One bearing housing is to serve two joints of a C-arm stand: the upright swing and the level roll. Datum is its outer end face.

A spindle turns in two 32010 tapered roller bearings (50 x 80 x 20), with outer faces 2 and 122 mm from the datum; a locknut on the spindle draws the inner rings together. The housing slides into a 90 mm bore, at least 112 mm deep, whose mouth lies 14 mm from the datum. Two M6 screws enter through that bore's wall, opposite each other, 30 mm from the datum.

Outside the mouth, a lined clamp of 98 mm bore and 13 mm width grips the housing in the swing joint and must hold 340 N m. Two 8 mm stop pins stand out radially there, 56 degrees apart. In the roll joint, a plate of 97.96 mm bore is pressed on in the same place. The joint carries 1,000 N m of overhang. Make 200 a year.

With the bearings' centres 100 mm apart, 1,000 N m puts at most 10 kN on each outer ring. The housing passes this on to the bore around it, so it can be a sleeve.

I turn it from C45 tube, 122 mm long. The body is 89.9 mm, a sliding fit. A 98 mm collar, 14 mm long, lies on the bore's mouth, sets the depth, and takes the clamp's lining. Between its 0.7 mm chamfers it is 12.6 mm wide, so the 13 mm lining overhangs by 0.2 mm at each edge; this costs no grip, as friction does not depend on the area.

Both bearing seats are bored to 79.96 mm for a press fit. Between them the bore drops to 70 mm. Its two 5 mm shoulders back up the outer rings when the locknut pulls the inner rings together, and this gives the preload.

Inside the 90 mm bore, the wall is 5 mm at the seats and 10 mm between them, so the M6 threads go into the thick part. The stop pins are pressed into reamed holes in the middle of the collar, 152 and 208 degrees round. The same part fits both joints, and the roll joint leaves the pin holes empty.

The model, in FreeCAD:

```python
"""Cartridge. Holds a spindle's two tapered roller bearings.
z = 0 is the outer face of the spindle's flange. The brief's datum, the housing's outer end face, is at z = 15, and z runs on into the 90 mm bore."""

import math
import FreeCAD as App
import Part
from FreeCAD import Vector

COLUMN_D = 100
COLUMN_BORE = 90
FLANGE_D = 98
FLANGE_T = 14
TAPER = (50, 80, 20)  # ISO 355 bearing 32010
TAPER_Z = (17, 117)  # the two bearings, behind the flange's face
SIDES = (-1, 1)
EDGE = 0.7  # lead-in chamfer on every standing corner


def polar(r, degrees, z=0):
    a = math.radians(degrees)
    return Vector(r * math.cos(a), r * math.sin(a), z)


def bore(at, along, d, depth):
    """A drilled hole: depth at full diameter."""
    over = 0.6
    return Part.makeCylinder(d / 2, depth + 2 * over, at - along * over, along)


def pin_hole(at, along, d, depth):
    """Reamed under size, for a pressed m6 dowel."""
    return bore(at, along, d - 0.02, depth)


CARTRIDGE_SCREW_Z = 45
SCREW_D, SCREW_GRIP = 6, 5
NUT_Z = TAPER_Z[1] + TAPER[2]
SWING_PIN = 8
SWING_PINS = (152, 208)
COLLAR_Z, COLLAR_T, CUP_SEAT = FLANGE_T + 1, 14, TAPER[1] - 0.04  # P7
BODY_D = COLUMN_BORE - 0.1
SHOULDER_D = 70
SHOULDER_Z = (COLLAR_Z + 22, TAPER_Z[1])

outside = [
    (FLANGE_D / 2 - EDGE, COLLAR_Z),
    (FLANGE_D / 2, COLLAR_Z + EDGE),
    (FLANGE_D / 2, COLLAR_Z + COLLAR_T - EDGE),
    (FLANGE_D / 2 - EDGE, COLLAR_Z + COLLAR_T),
    (BODY_D / 2, COLLAR_Z + COLLAR_T),
    (BODY_D / 2, NUT_Z - EDGE),
    (BODY_D / 2 - EDGE, NUT_Z),
]
inside = [
    (CUP_SEAT / 2 + EDGE, COLLAR_Z),
    (CUP_SEAT / 2, COLLAR_Z + EDGE),
    (CUP_SEAT / 2, SHOULDER_Z[0]),
    (SHOULDER_D / 2 + EDGE, SHOULDER_Z[0]),
    (SHOULDER_D / 2, SHOULDER_Z[0] + EDGE),
    (SHOULDER_D / 2, SHOULDER_Z[1] - EDGE),
    (SHOULDER_D / 2 + EDGE, SHOULDER_Z[1]),
    (CUP_SEAT / 2, SHOULDER_Z[1]),
    (CUP_SEAT / 2, NUT_Z - EDGE),
    (CUP_SEAT / 2 + EDGE, NUT_Z),
]
points = [Vector(r, 0, z) for r, z in outside + inside[::-1]]
section = Part.Face(Part.makePolygon(points + points[:1]))
piece = section.revolve(Vector(0, 0, 0), Vector(0, 0, 1), 360)

holes = [bore(Vector(0, s * (COLUMN_D / 2 - SCREW_GRIP), CARTRIDGE_SCREW_Z), Vector(0, -s, 0), SCREW_D, 10) for s in SIDES]
holes += [pin_hole(polar(FLANGE_D / 2, a, COLLAR_Z + COLLAR_T / 2), polar(-1, a), SWING_PIN, 10) for a in SWING_PINS]

result = piece.cut(holes)
Part.show(result)
```
